Customers who rent our robot grip all sorts of parts, and we want a standard pad for the two fingers that can be redrawn for a job within a day.

Each finger ends in a flat steel tongue, 13 mm wide and 2.5 thick. Measured from the block it grows out of, it is 22.5 mm long and has countersunk holes for M3 × 8 screws at 5.5 and 17 mm. The pad sits on the tongue's inner face. With the hand shut, these two faces are 20.6 mm apart, and the pads should then nearly meet. The pad may reach up to 40 mm from the block.

Grip force is 40 N. Indoor use at room temperature; pads are taken off and put back often. About 6,000 a year.

The pad changes with the job, so it is printed: a new shape needs only a new file. PLA prints true and stiff. It softens in a hot car, but the work is at room temperature.

It is 10 mm thick, so two pads leave 0.6 mm between them with the hand shut. The neck is 27 mm wide, and beyond it a head 37 mm wide and 17 mm long gives the work a broad face. The pad ends 30 mm from the block, 7.5 mm past the tongue. Even with all 40 N at its tip, the bending there is 300 N mm over 617 mm³, 0.5 MPa.

Screws cut straight into PLA would strip after a few changes. Two 4 mm holes, 7 mm deep, take threaded inserts 6 mm long. They leave 3 mm of plastic in front, so the gripping face stays whole.

The model, in CadQuery:

```python
"""Finger pad. Made to suit the work, and screwed to the gripper's tongue.

z runs out along the finger, and the block ends at z = 7. The tongue's inner face is at x = 5, the gripping face at x = -5.
"""

import cadquery as cq

STRUT_PIVOT = (10, 113)
LINK_L = 54
PAD_END = 204

TIP_END, PAD_BACK, PAD_SCREWS = 7, 5, (12.5, 24)  # the block's end (z), the tongue's inner face (x), the screws (z)
INSERT_D = 4
INSERT_L = 6

end = PAD_END - STRUT_PIVOT[1] - LINK_L
side = [(13.5, TIP_END + 0.4), (13.5, end - 17), (18.5, end - 17), (18.5, end)]
pad = (
    cq.Workplane("YZ")
    .polyline([*side, *((-y, z) for y, z in side[::-1])])
    .close()
    .extrude(PAD_BACK, both=True)
    .edges("(|X and (<Y or >Y)) exc >Z")
    .fillet(2)
    .edges("|X and (<Z or >Z)")
    .fillet(1)
    .copyWorkplane(cq.Workplane("YZ", origin=(PAD_BACK, 0, 0)))
    .pushPoints([(0, z) for z in PAD_SCREWS])
    .hole(INSERT_D, INSERT_L + 1)
)

result = pad
```
